Warm air leaves a quadcopter's body through an opening in each flank, and this part keeps fingers and grit out. Each opening is five-sided, about 17 mm long and 5.5 mm high. It lies in the flat floor of a recess 1.7 mm deep, and the floor extends at least 1 mm beyond the opening on every side. The two sides of the aircraft are mirror images. The part carries no load beyond a fingertip and is in plain sight outdoors. At two for each aircraft, 200,000 are needed a year.

Stainless sheet stays bright outdoors without a coating, and at 0.3 mm it is stiff enough for a fingertip over so short a span. A strip tool pierces the holes in three stations and blanks the outline in the fourth, which suits 200,000 a year.

The outline overlaps the opening by 0.7 mm at the ends and 0.8 mm along the top and bottom, as a land for the adhesive that holds the mesh on the recess floor. Along the top and bottom the outermost holes reach up to about 0.35 mm over this land, and adhesive pressed out there would well up in them in plain sight. It therefore goes only on the two upright ends, where every hole stays at least 1 mm from the rim and so clear of the land. The holes are 0.9 mm across, in staggered rows at 1.6 mm. This leaves 0.7 mm between holes, more than twice the sheet's thickness, and opens about 29 % of the patterned area. Holes that would come within 0.45 mm of the rim are left out, so the edge stays whole.

The part is flat with no formed features, so turned over it fits the opposite flank, and one tool serves both. Piercing leaves a burr round the holes on one face, which looks outward on one of the flanks, so the blanks are tumbled to deburr them before they are glued in.

CAD program (CadQuery, mm):

```python
"""Vent mesh."""

import math
import cadquery as cq

SIDE = 19.1  # half width at the waist
FLANK_REAR = (SIDE, 20, 38.4, -1.2, 31)
VENT_DEPTH = 1.7
MESH_OUTLINE = [(11.7, 46.2, 1.2), (15.8, 49, 1.2), (30.5, 46.4, 1.1), (30, 42.8, 1.1), (13.2, 42.9, 1.2)]
MESH_T, MESH_HOLE, MESH_PITCH = 0.3, 0.9, 1.6  # round holes


def polar(radius, degrees):
    return radius * math.cos(math.radians(degrees)), radius * math.sin(math.radians(degrees))


def facet(x, y, z, heading, rise):
    across, up = polar(1, rise)
    return cq.Plane((x, y, z), xDir=(*polar(1, heading + 90), 0), normal=(*polar(across, heading), up))


def flank_corners(corners, depth):
    """Corners seen from the side, in the plane that lies at a depth under the rear flank."""
    plane = facet(*FLANK_REAR)
    normal = plane.zDir
    flat = []
    for y, z, radius in corners:
        x = (normal.dot(plane.origin - cq.Vector(0, y, z)) - depth) / normal.x
        local = plane.toLocalCoords(cq.Vector(x, y, z))
        flat.append((local.x, local.y, radius))
    return flat


def mesh_outline():
    """A flat plate through the corners, each rounded by its radius."""
    corners = flank_corners(MESH_OUTLINE, VENT_DEPTH)
    plate = cq.Workplane("XY").polyline([c[:2] for c in corners]).close().extrude(MESH_T)
    for u, v, radius in corners:
        corner = cq.selectors.NearestToPointSelector((u, v, MESH_T / 2))
        plate = plate.edges("|Z").edges(corner).fillet(radius)
    return plate


def mesh_holes(plate):
    """Staggered rows that keep a web to the rim."""
    solid = plate.solids().val()
    rim = plate.faces("<Z").val().outerWire()
    box, rise = solid.BoundingBox(), MESH_PITCH * math.sqrt(3) / 2
    grid = [(box.xmin + (k + row % 2 / 2) * MESH_PITCH, box.ymin + 1 + row * rise) for row in range(6) for k in range(14)]
    return [
        p
        for p in grid
        if solid.isInside(cq.Vector(*p, MESH_T / 2))
        and rim.distance(cq.Vertex.makeVertex(*p, 0)) > MESH_HOLE / 2 + 0.45
    ]


plate = mesh_outline()
holes = cq.Workplane("XY").pushPoints(mesh_holes(plate)).circle(MESH_HOLE / 2).extrude(MESH_T)

result = plate.cut(holes)
```
